- Gives a prosthetic hand's metal finger its shape and a soft tip that grips.
- Datum: the finger's pivot; x along the hand, y toward the palm side.
- Finger: an aluminium plate 5 mm thick, its middle line through (19, 8), (37, 19), (46, 40) and (42, 62). It is 8.5 mm wide at first and 5 mm at the tip, with five holes of 3 to 4 mm.
- The palm ends in a barrel of 21 mm radius about the pivot. The finger swings 40° over it and must not rub.
- A second finger stands 19.5 mm away along the pivot and moves with this one.
- Pinch: 67 N at the tip, against a soft thumb.
- A thin silicone glove, 1.2 mm thick, is pulled over it, with a sleeve for each finger.
- Two per hand: 600 a year.

A separate sleeve would creep along the bone under 67 N, so the cover is moulded in place. Silicone is pressed and cured round the metal finger, and it flows through the five holes and locks there.

There is no hollow: rubber fills everything between bone and outline. That leaves about 5 mm in front of the bone at the last joint and about 6 mm beyond its end, enough to shape itself to an object before the metal is felt.

The outline follows the bone's bend and tapers from under 19 mm wide at the root to about 15 mm near the tip. Both fingers therefore fit side by side on their 19.5 mm spacing, and one mould serves both. Bare, they stand about 1.3 mm apart at the bend near (37, 19) and only 0.7 mm at the root, while two walls of the glove need 2.4 mm. The soft covers give what is missing, at most 1.7 mm at the root: about 0.85 mm each out of 6.9 mm of rubber beside the bone. The two fingers move together, so they don't rub there. The tip is rounded over 8 mm so that the glove slides on.

At the root the cover is cut to a hollow cylinder of 21.4 mm radius about the pivot. It passes over the palm's barrel with 0.4 mm of gap at every angle.

CAD program (CadQuery, mm):

```python
"""Finger cover. Skin and tip pad in one, moulded on the finger."""

import math
import cadquery as cq

PIVOT_D = 6
DIGIT_T = 5
FINGER_CRANK = 13
FINGER_CRANK_WAY = 75
CRANK_PIN_D = 6
LINK_EYE_D = 10
FINGER_BONE = [(0, 0, 13), (19, 8, 8.5), (37, 19, 8.5), (46, 40, 7), (42, 62, 5)]  # from the pivot: x, y, width
BONE_HOLE, BONE_FILLET = 0.5, 1.5  # lightening holes, in widths
SEAM_GAP = 0.4
KNUCKLE_R = 21
FINGER_ROWS = [(9, 1.5, 0, 13.5, 9.5, 2.5, 0), (20, 5, 0, 12, 9.4, 2.4, 0), (31, 11.5, 0, 10, 9, 2.2, 0), (39, 20, 0, 10, 9.1, 2.1, 0), (44, 31, 0, 8.7, 8.6, 2.1, 0),
               (46, 42, 0, 8.3, 8.4, 2.1, 0), (44.5, 53, 0, 7.6, 8.1, 2.1, 0), (41.5, 63, 0, 6.8, 7.6, 2.1, 0)]
FINGER_TIP = 8


def polar(r, angle, start=(0, 0)):
    return start[0] + r * math.cos(math.radians(angle)), start[1] + r * math.sin(math.radians(angle))


def belt(*circles):
    """Circles (x, y, diameter), each joined to the next by their common tangents."""
    sketch = cq.Sketch()
    for x, y, d in circles:
        sketch = sketch.push([(x, y)]).circle(d / 2).reset()
    for (x0, y0, d0), (x1, y1, d1) in zip(circles, circles[1:]):
        way = math.degrees(math.atan2(y1 - y0, x1 - x0))
        spread = math.degrees(math.acos((d0 - d1) / 2 / math.hypot(x1 - x0, y1 - y0)))
        corners = [polar(d0 / 2, way - spread, (x0, y0)), polar(d1 / 2, way - spread, (x1, y1)),
                   polar(d1 / 2, way + spread, (x1, y1)), polar(d0 / 2, way + spread, (x0, y0))]
        sketch = sketch.polygon([*corners, corners[0]]).reset()
    return sketch.clean()


def eased(rows, count):
    """Rows at even steps, on curves that pass through the given ones and never overshoot them."""
    gaps = [math.hypot(math.dist(a[:3], b[:3]), max(abs(b[3] - a[3]), abs(b[4] - a[4]))) for a, b in zip(rows, rows[1:])]
    rates = [[(v - u) / h for u, v in zip(a, b)] for a, b, h in zip(rows, rows[1:], gaps)]
    slopes = [rates[0], *([2 * p * q / (p + q) if p * q > 0 else 0 for p, q in zip(a, b)] for a, b in zip(rates, rates[1:])), rates[-1]]
    out = []
    for i in range(count):
        s, k = i * sum(gaps) / (count - 1), 0
        while k < len(gaps) - 1 and s > gaps[k]:
            s, k = s - gaps[k], k + 1
        t, h = s / gaps[k], gaps[k]
        out.append([(1 + 2 * t) * (1 - t) ** 2 * a + t * (1 - t) ** 2 * h * p + t * t * (3 - 2 * t) * b + t * t * (t - 1) * h * q
                    for a, b, p, q in zip(rows[k], rows[k + 1], slopes[k], slopes[k + 1])])
    return out


def heading(rows, k):
    after, before = rows[min(k + 1, len(rows) - 1)], rows[max(k - 1, 0)]
    return cq.Vector(after[0] - before[0], after[1] - before[1]).normalized()


def flowing(rows, tip, count):
    """A smooth body through rows; tip rounds its far end, and the sections stand square to its path."""
    rows = list(rows)
    (x, y, z, a, b, n, arch), way = rows[-1], heading(rows, len(rows) - 1) * tip
    for out, size in (polar(1, 90 - angle) for angle in (25, 45, 62, 78)):
        rows.append((x + way.x * out, y + way.y * out, z, a * size, b - a * (1 - size) if b > 2 * a else b * size, n, arch))
    rows, wires = eased(rows, count), []
    for k, (x, y, z, a, b, n, arch) in enumerate(rows):
        way, points = heading(rows, k), []
        for c, s in (polar(1, 15 * i + 217.5) for i in range(24)):
            full = (abs(c) ** n + abs(s) ** n) ** (-1 / n)
            across = a * c * full + arch * (s * full - 0.45) ** 2 / 2
            points.append(cq.Vector(x - way.y * across, y + way.x * across, z + b * s * full))
        wires.append(cq.Wire.assembleEdges([cq.Edge.makeSpline(points, periodic=True, parameters=list(range(25)))]))
    return cq.Workplane(obj=cq.Solid.makeLoft(wires))


def nooks(plate):
    """The inside corners of a plate's outline."""
    solid = plate.solids().val()

    def is_nook(edge):
        at = edge.Center()
        return sum(solid.isInside(cq.Vector(*polar(0.2, a, (at.x, at.y)), at.z)) for a in range(1, 360, 2)) > 91

    return plate.edges("|Z").filter(is_nook)


def bone_holes(bone):
    """Lightening holes, which also key the moulded cover: half way along each length of the bone after the first, and at the joints between these."""
    spots = [tuple((p + q * t) / (1 + t) for p, q in zip(a, b)) for a, b in zip(bone[1:], bone[2:]) for t in (0, 1)]
    return [((x, y), round(2 * d * BONE_HOLE - 0.5) / 2) for x, y, d in spots[1:]]


def make_index_finger():
    """z = 0 is the middle of the plate."""
    crank = polar(FINGER_CRANK, FINGER_CRANK_WAY)
    outline = belt((*crank, LINK_EYE_D), *FINGER_BONE)
    finger = cq.Workplane("XY").workplane(offset=-DIGIT_T / 2).placeSketch(outline).extrude(DIGIT_T)
    finger = nooks(finger).fillet(BONE_FILLET)
    for at, d in [((0, 0), PIVOT_D), (crank, CRANK_PIN_D), *bone_holes(FINGER_BONE)]:
        finger = finger.cut(cq.Workplane("XY", origin=(*at, 0)).cylinder(DIGIT_T, d / 2))
    return finger


def finger_body():
    knuckle = (
        cq.Workplane(cq.Plane((0, 0, -KNUCKLE_R), (0, -1, 0), (0, 0, 1)))
        .circle(KNUCKLE_R + SEAM_GAP)
        .extrude(2 * KNUCKLE_R)
    )
    return flowing(FINGER_ROWS, FINGER_TIP, 22).cut(knuckle)


result = finger_body().cut(make_index_finger())
```
